On the outer side of a robot's shoulder, a sealed spherical roller bearing of 55 × 100 × 31 mm sits with its inner ring pressed on a shaft whose end is flush with the ring, and something must keep that ring from creeping off. One M12 × 25 socket screw in the middle of the shaft's end is there to hold it; a cap with an 86 mm bore closes the place, its floor 22 mm beyond the ring's face, and the outer ring, which starts at about 85 mm diameter, turns against the inner one and must not be touched, nor must the seal that it carries, which begins where the inner ring's face ends, at about 64 mm. The outer ring can float lengthways, so the axial force is small, and 400 sets a year are built.

The press fit holds the ring in normal running, so this part is only a safeguard and can be a plain disc. Its outside diameter is 62 mm. A disc of 68 mm would stay 8.5 mm clear of the outer ring, but the inner ring's face is only about 4.5 mm wide, so that disc would reach 2 mm past it and could rub on the seal. At 62 mm it still covers the ring by 3.5 mm and keeps off the seal even with the 0.75 mm that the hole lets it shift.

It is 6 mm thick, stiff enough not to dish under the screw. With the 12 mm screw head it takes up 18 of the 22 mm under the cap. The screw keeps 19 mm of thread in the shaft, or 1.6 diameters. The hole is 13.5 mm, an ordinary clearance, because nothing needs centring.

C45 bar is turned, drilled and parted off, with 0.5 mm chamfers. It needs no coating under the closed cap.

The model, in build123d:

```python
"""Shoulder washer."""

import math
from typing import NamedTuple
from build123d import *

LEAD = 0.8  # lead-in chamfer of seats
X, Y, Z = Vector(1, 0, 0), Vector(0, 1, 0), Vector(0, 0, 1)
ORIGIN = Vector(0, 0, 0)


def cos(degrees):
    return math.cos(math.radians(degrees))


def sin(degrees):
    return math.sin(math.radians(degrees))


def across(axis, at=ORIGIN):
    """The plane through a point that looks along axis."""
    return Plane(at, x_dir=Y if abs(axis.X) > 0.999 else X - axis * axis.X, z_dir=axis)


def pointing(axis, at=ORIGIN):
    return across(axis, at).location


def at(place, *point):
    return Plane(place).from_local_coords(Vector(*point) if point else ORIGIN)


def way(place, direction=Z):
    return at(place, direction) - at(place)


def bends(corners):
    """Start, middle and end of the round at each corner (u, v, radius) of an outline."""
    points, out = [Vector(*c[:2]) for c in corners], []
    for k, (corner, p) in enumerate(zip(corners, points)):
        a, b = (points[k - 1] - p).normalized(), (points[(k + 1) % len(points)] - p).normalized()
        radius, half = corner[2] if len(corner) > 2 else 0, a.get_angle(b) / 2
        reach = radius * cos(half) / sin(half)
        out.append((p + a * reach, p + (a + b).normalized() * (radius / sin(half) - radius), p + b * reach) if radius else (p, p, p))
    return out


def outline(corners, plane=Plane.XY):
    """A sketch from its corners, or a circle from its diameter."""
    if not isinstance(corners, list):
        return plane * Face(Wire.make_circle(corners / 2))
    rounds, edges = bends(corners), []
    for (start, middle, stop), following in zip(rounds, rounds[1:] + rounds[:1]):
        if (stop - start).length > 1e-6:
            edges.append(Edge.make_three_point_arc(start, middle, stop))
        if (following[0] - stop).length > 1e-6:
            edges.append(Edge.make_line(stop, following[0]))
    return plane * Face(Wire(edges))


def turned(profile, axis=Z, at=ORIGIN):
    """A revolve of corners (radius, height, round) about an axis."""
    return Solid.revolve(outline(profile, Plane.XZ), 360, Axis.Z).moved(pointing(axis, at))


class Round(NamedTuple):
    """A turned piece on z from 0: (diameter, length) steps outside and in the bore, where 0 is solid."""
    outside: list
    inside: list = []
    chamfer: float = LEAD

    @property
    def length(self):
        return sum(length for _, length in self.outside)

    def contour(self, inner=False):
        """(radius, z) from end to end, with each edge that stands out broken."""
        steps, way = (self.inside or [(0, self.length)], -1) if inner else (self.outside, 1)
        points, z = [], 0
        for k, (d, length) in enumerate(steps):
            rises = [way * (d - steps[n][0]) / 2 if 0 <= n < len(steps) else self.chamfer for n in (k - 1, k + 1)]
            low, high = [min(max(rise, 0), self.chamfer) if d and not 0 < rise - self.chamfer < 0.5 else 0 for rise in rises]
            points += [(d / 2 - way * low, z), (d / 2, z + low), (d / 2, z + length - high), (d / 2 - way * high, z + length)]
            z += length
        return [p for k, p in enumerate(points) if not k or math.dist(p, points[k - 1]) > 1e-6]

    def body(self):
        return turned(self.contour() + self.contour(inner=True)[::-1])


CLEARANCE = {3: 3.4, 4: 4.5, 5: 5.5, 6: 6.6, 8: 9, 10: 11, 12: 13.5, 16: 17.5, 24: 26}


def cut_away(features):
    """Takes seats or holes from the piece that is being built."""
    add([feature.body() for feature in features], mode=Mode.SUBTRACT)


def machined(blank, *features):
    with BuildPart() as piece:
        add(blank)
        for group in features:
            cut_away(group)
    return piece.part


SHOULDER_WASHER = Round([(62, 6)], [(CLEARANCE[12], 6)], 0.5)  # keeps off the bearing's seal, which begins at 64

result = machined(SHOULDER_WASHER.body())
```
